The right drive wheel of a robot vacuum cleaner moves in a tub that is open at the top. This part closes the tub, holds the wheel arm's pivot down and anchors its spring. Measure from the pivot axis and the robot's middle. The tub's rim lies at pivot height, from 15 mm ahead to 88 behind, and from 90 to 128 mm out.

The pivot sleeve, 28.6 mm across in the outer seat and 28.2 in the inner, rests in half-round seats at 87 to 90 and 108 to 112 mm out, and pushes up with 7.7 N and back with 15 N. Fully raised, the wheel (69 mm across, 95 to 111 out) has its axle 52 behind and 3.6 above; the gear case round it has an 18.4 mm radius and must stop there, pressing up with another 4.6 N when the wheels alone carry the robot. The arm's spring lever stands 116.5 to 119.5 out; its end, 6 mm across and 28 above, swings from 10 behind to 10 ahead. The spring hooks on 67 behind, 28 above and 118.5 out, and pulls 15 N forward. Tapping screws of 2.9 mm go down through this part 84.2 out, 29 and 67 behind, and up into it 133.2 out, 5 ahead. 100,000 a year.

Loads are small and the shape is a deep cover, so ABS with 2.2 mm walls is enough, moulded in one piece and parted at the rim.

The roof follows what moves below it. Over the wheel it is a dome with a 36 mm radius, 1.5 mm clear of the raised tyre. Over the gear case it lies 22 mm above the pivot, just where the case ends its swing, so the roof is the upper stop. A slot lets the arm's spring lever through.

Two half-round seats complete those below and cap the sleeve. The spring hooks behind a post of 3 x 3.8 mm with a barb on top. With 15 N acting 3.6 mm above the roof, the post sees 54 N mm / 7.2 mm³ = 7.5 MPa, low enough for a lasting pull. A window in the roof lets the mould form the barb without a slide. Two flat lugs and one boss take the screws.

The part in build123d (millimetres):

```python
"""Right wheel housing. x runs out from the robot's middle, y forward and z up from the floor; the pivot axis lies at y = 53, z = 32."""

import functools
import math
from build123d import *

THIN = 2.2
PILOT, CLEAR, BOSS = 2.3, 3.2, 6.4  # for tapping screws of 2.9 mm
HOUSING_SCREW = (133.2, 58)
PIVOT_Y, PIVOT_Z, ARM_X = 53, 32, 112
ARM_DROP, ARM_SWING = 35, 39
MODULE = 0.6
PINION_TEETH, STEP_TEETH, AXLE_TEETH = 12, 42, 54
STEP = MODULE * (PINION_TEETH + STEP_TEETH) / 2
ARM = 2 * STEP + MODULE * (PINION_TEETH + AXLE_TEETH) / 2
CASE_LOBES = [(0, 0, 14.6), (ARM, 0, 18.4)]
SLEEVE = 28.6
SADDLE_X = (108.4, 111.8)
SPRING_LEVER, SPRING_LEAN, SPRING_X, SPRING_ANCHOR = 29.5, 105.5, 118.5, -10
ANCHOR = (3, 3.8)
WHEEL_D = 69
TUB = [(89.7, 68.3, 2), (89.7, -34.8, 2), (112.6, -34.8, 3), (128.6, -5, 6), (127.3, 68.3, 2)]
HOUSING_LUGS = [(84.2, -14), (84.2, 24)]


def tan(degrees):
    return math.tan(math.radians(degrees))


def polar(radius, degrees, about=(0, 0)):
    return about[0] + radius * math.cos(math.radians(degrees)), about[1] + radius * math.sin(math.radians(degrees))


def bearing(a, b):
    return math.degrees(math.atan2(b[1] - a[1], b[0] - a[0]))


def rect(x0, x1, y0, y1, radius=0):
    return [(x0, y0, radius), (x1, y0, radius), (x1, y1, radius), (x0, y1, radius)]


def rim(corners, z, grow=0):
    """The edges of an outline at height z, grown all round."""
    points = [Vector(c[0], c[1], z) for c in corners]
    hand = math.copysign(1, sum(a.cross(b).Z for a, b in zip(points, points[1:] + points[:1])))
    ends = []
    for k, p in enumerate(points):
        a, b = (p - points[k - 1]).normalized(), (points[(k + 1) % len(points)] - p).normalized()
        p = p + Vector(a.Y + b.Y, -a.X - b.X) * (hand * grow / (1 + a.dot(b)))
        if len(corners[k]) < 3 or not corners[k][2]:
            ends.append((p,))
            continue
        radius, half = max(corners[k][2] + grow * math.copysign(1, hand * a.cross(b).Z), 0.2), math.radians(a.get_angle(b)) / 2
        ends.append((p - a * (radius * math.tan(half)), p + (b - a).normalized() * (radius / math.cos(half) - radius), p + b * (radius * math.tan(half))))
    edges = []
    for here, there in zip(ends, ends[1:] + ends[:1]):
        if len(here) == 3:
            edges.append(Edge.make_three_point_arc(*here))
        if (there[0] - here[-1]).length > 1e-5:
            edges.append(Edge.make_line(here[-1], there[0]))
    return edges


def pad(corners, z0, z1, grow=0, draft=1):
    """An outline at z0, drawn to z1; it narrows on the way by the draft."""
    first = rim(corners, z0, grow)
    if not draft:
        return Solid.extrude(Face(Wire(first)), (0, 0, z1 - z0))
    last, sides = rim(corners, z1, grow - abs(z1 - z0) * tan(draft)), []
    for a, b in zip(first, last):
        if a.geom_type == GeomType.LINE:
            sides.append(Face(Wire.make_polygon([a @ 0, a @ 1, b @ 1, b @ 0])))
        elif math.dist(tuple(a.arc_center)[:2], tuple(b.arc_center)[:2]) < 1e-6:
            sides.append(Face.revolve(Edge.make_line(a @ 0, b @ 0), math.degrees(a.length / a.radius), Axis(a.arc_center, (a @ 0 - a.arc_center).cross(a % 0))))
        else:
            sides.append(Face.make_surface_from_curves(a, b))
    return Solid(Shell([*sides, Face(Wire(first)), Face(Wire(last))])).fix()


def post(at, d, z0, z1, draft=0.5):
    """A round boss or pin, d across at z0."""
    plane, length = Plane((at[0], at[1], z0), z_dir=(0, 0, z1 - z0)), abs(z1 - z0)
    return Solid.make_cone(d / 2, d / 2 - length * tan(draft), length, plane) if draft else Solid.make_cylinder(d / 2, length, plane)


def hole(at, d, z0, z1):
    return post(at, d, z0, z1, 0)


def slab(x0, x1, y0, y1, z0, z1):
    return Solid.make_box(abs(x1 - x0), abs(y1 - y0), abs(z1 - z0), Plane((min(x0, x1), min(y0, y1), min(z0, z1))))


def across(corners, x0, x1, grow=0):
    """A side outline (y, z), drawn across the robot."""
    return Plane.YZ * pad(corners, x0, x1, grow, 0)


def on_arm(at, drop=ARM_DROP):
    """(y, z) of a point of the arm."""
    x, y = polar(math.hypot(*at), bearing((0, 0), at) - drop)
    return PIVOT_Y - x, PIVOT_Z + y


RAISED_AXLE = on_arm((ARM, 0), ARM_DROP - ARM_SWING)
HOUSING_ROOF = RAISED_AXLE[1] + CASE_LOBES[1][2]
SPRING_EYE = polar(SPRING_LEVER, SPRING_LEAN)
ARM_SPRING_Y, ARM_SPRING_Z = on_arm(SPRING_EYE)


def under_anchor():
    """The window through which the mould forms the anchor's barb."""
    (width, thick), y = ANCHOR, SPRING_ANCHOR
    return slab(SPRING_X - width / 2 - 0.2, SPRING_X + width / 2 + 0.2, y - thick - 2.2, y - thick, HOUSING_ROOF - 1, ARM_SPRING_Z + 1.2)


def spring_anchor():
    (width, thick), y, barb = ANCHOR, SPRING_ANCHOR, ARM_SPRING_Z + 1.2
    side = [(y, HOUSING_ROOF + 1), (y, barb + 1), (y - 1.5, barb + 3), (y - thick, barb + 3), (y - thick - 2, barb + 1.4), (y - thick - 2, barb), (y - thick, barb), (y - thick, HOUSING_ROOF + 1)]
    return across(side, SPRING_X - width / 2, SPRING_X + width / 2)


def housing_body(wall=0):
    """The room over the right wheel and its arm; grown by a wall, the housing."""
    y, z = RAISED_AXLE
    low = across([(-45, 20), (76, 20), (76, 40), (58, HOUSING_ROOF), (-45, HOUSING_ROOF)], 80, 140, wall)
    over_wheel = Plane.YZ * hole((y, z), WHEEL_D + 3 + 2 * wall, 80, 120) & pad(rect(70, ARM_X + 0.8 + wall, -60, 60), PIVOT_Z, 90)
    return pad(TUB, PIVOT_Z, 80, 0.3 + wall, 0.6) & (low + over_wheel)


@functools.cache
def make_right_wheel_housing():
    """Closes the wheel tub, caps the arm's pivot and anchors its spring."""
    with BuildPart() as housing:
        add(housing_body(THIN))
        add([pad(rect(x - 3.8, TUB[0][0], y - 4, y + 4, 1), PIVOT_Z, PIVOT_Z + 2, draft=0) for x, y in HOUSING_LUGS])
        add([post(HOUSING_SCREW, BOSS + 0.2, PIVOT_Z, PIVOT_Z + 10), pad(rect(TUB[-1][0], HOUSING_SCREW[0], HOUSING_SCREW[1] - 1, HOUSING_SCREW[1] + 1), PIVOT_Z, PIVOT_Z + 9)])
        add(spring_anchor())
        add([housing_body(), under_anchor()], mode=Mode.SUBTRACT)
        add(pad(rect(SADDLE_X[0] + 0.2, SADDLE_X[1] - 0.2, PIVOT_Y - 16.3, 72), PIVOT_Z, 70, draft=-0.5) & housing_body(1))
        sleeve = [Plane.YZ * hole((PIVOT_Y, PIVOT_Z), SLEEVE + play, x0, x1) for play, x0, x1 in ((0, 86, 92), (0.35, SADDLE_X[0] - 1, SADDLE_X[1] + 1))]
        slot = pad(rect(SADDLE_X[1] + 0.05, SPRING_X + 4, 38.5, 68.4), PIVOT_Z + 6, 70, draft=0)
        add([*sleeve, slot, post(HOUSING_SCREW, PILOT, PIVOT_Z + 10, PIVOT_Z), *[hole(at, CLEAR, 30, 40) for at in HOUSING_LUGS]], mode=Mode.SUBTRACT)
    return housing.part


result = make_right_wheel_housing()
```
